This part opens and shuts a 48 mm vacuum bore by a quarter turn, and carries its own shaft ends. Distances run along the turning axis from the bore's centre.

- Rubber seat: bore about 47.4 mm, with flat pads 22.5 mm out and 11 mm holes for the shaft.
- Bushes: 12 mm bore, 31 to 41 mm out on both sides. A plug closes the pivot side at 41 mm.
- Handle side: a 12.1 mm bracket hole from 43.5 to 45.5 mm, then a hub with a 9.5 mm square socket from 45.9 to 58.4 mm. An M6 cone-point screw bears at 52.5 mm.
- Leave at least 1,100 mm² free when open.
- 1 bar on either face; 16 N m from the handle.
- No crevices or trapped gas; -20 to 120 °C.
- Quantity: 2,000 a year.

Disc, stem and pivot are one piece, so there are no screws or welds in the vacuum. From bar it would mean cutting away most of a 50 mm round, so I cast it in 304 and machine only what seals, turns or drives.

The lens is 8.8 mm thick at the middle and thins towards the rim. Short 17 mm bosses carry the load into the stem near the bore wall, which keeps about 1,270 mm² open.

The rim is a 48.5 mm sphere with rounded edges, about 0.55 mm a side larger than the clamped seat. It can be turned about the stem's axis together with the journals. Shoulders at 23.2 mm press 0.7 mm into the pads.

Journals are 11.85 mm, leaving the bushes 0.15 mm. The drive end is milled to a 9.45 mm square; 16 N m gives about 91 MPa in shear. A 90° dimple takes the screw's point.

The part in build123d (millimetres):

```python
"""Disc."""

from math import radians, sin
from build123d import *

PLATE_D = 94
FLAT_X = 43.5
SEAM = 0.2
DISC_D, RIM_R, RIM_FILLET, LENS_ANGLE = 48.5, 2, 1, 12
CAST_STOCK = 0.5
FIT = 0.05
JOURNAL_D = 12
STEM_D = JOURNAL_D - 0.15  # room for the PTFE bushes to swell when hot
BOSS_D, BOSS_L, BOSS_TIP_X, BOSS_BLEND = 17, 3, 7, 3
SHOULDER_X, SHOULDER_FILLET = 23.2, 3
PIVOT_X, STEM_X, SQUARE, LEAD_IN = 40.5, 57.5, 9.5, 0.7
DIMPLE_D = 4.5
DIMPLE_Y = (DIMPLE_D - SQUARE + FIT) / 2  # apex of the 90 degree dimple
FOOT_T = 2
KEY_H = 9
HUB_H = FOOT_T + 0.4
SQUARE_X = FLAT_X + HUB_H
UP = (Align.CENTER, Align.CENTER, Align.MIN)


def corners(sketch, *points):
    return [sketch.vertices().sort_by_distance((*p, 0))[0] for p in points]


def disc_blank(stock):
    """Lens, bosses, stem and pivot, with stock on all that is turned."""
    nose = DISC_D / 2 + CAST_STOCK
    with BuildPart() as blank:
        with BuildSketch(Plane.YZ):  # lens with a round rim
            with BuildLine():
                rim = JernArc((nose, 0), (0, 1), RIM_R, 90 - LENS_ANGLE)
                dome = JernArc(rim @ 1, rim % 1, (nose - RIM_R) / sin(radians(LENS_ANGLE)) + RIM_R, LENS_ANGLE)
                Line(dome @ 1, (0, 0))
                mirror(about=Plane.XZ)
            make_face()
        revolve(axis=Axis.Z)
        with BuildSketch() as boss:
            knee = (SHOULDER_X - BOSS_L, BOSS_D / 2)
            Polygon((BOSS_TIP_X, 0), (PLATE_D, 0), (PLATE_D, BOSS_D / 2), knee, align=None)
            fillet(corners(boss, knee), BOSS_D / 4)
            mirror(about=Plane.YZ)
        revolve(axis=Axis.X)
        fillet(blank.edges(Select.NEW), BOSS_BLEND)
        with BuildSketch(Plane.XZ) as turned:  # spherical sealing land, shoulders and journals
            Circle(DISC_D / 2 + 2 * stock)
            Rectangle(2 * (SHOULDER_X + stock), DISC_D, align=(Align.CENTER, Align.MIN), mode=Mode.INTERSECT)
            fillet(turned.vertices().group_by(Axis.Y)[-1], SHOULDER_FILLET)
            with Locations((-PIVOT_X - stock, 0)):
                Rectangle(PIVOT_X + STEM_X + 2 * stock, STEM_D / 2 + stock, align=Align.MIN)
            fillet(corners(turned, (-SHOULDER_X, 0), (SHOULDER_X, 0)), SEAM + stock)
            chamfer(corners(turned, (-PIVOT_X, STEM_D), (STEM_X, STEM_D)), LEAD_IN)
        revolve(axis=Axis.X, mode=Mode.INTERSECT)
    return blank.part


def land_edges(disc):
    """The two loops that bound the sealing land, one round each face of the disc."""
    land = disc.faces().filter_by(GeomType.SPHERE).filter_by(lambda face: abs(face.radius - DISC_D / 2) < FIT)
    return land.edges().filter_by(lambda edge: not edge.is_closed and edge.length > RIM_R)


with BuildPart() as disc:
    add(disc_blank(0))
    fillet(land_edges(disc), RIM_FILLET)
    with BuildSketch(Plane.YZ.offset(SQUARE_X)):
        Circle(JOURNAL_D)
        Rectangle(SQUARE - FIT, SQUARE - FIT, mode=Mode.SUBTRACT)
    extrude(amount=STEM_X - SQUARE_X, mode=Mode.SUBTRACT)
    with Locations(Location((FLAT_X + KEY_H, DIMPLE_Y, 0), (90, 0, 0))):  # seat for the set screw's point
        Cone(0, DIMPLE_D, DIMPLE_D, align=UP, mode=Mode.SUBTRACT)

result = disc.part
```
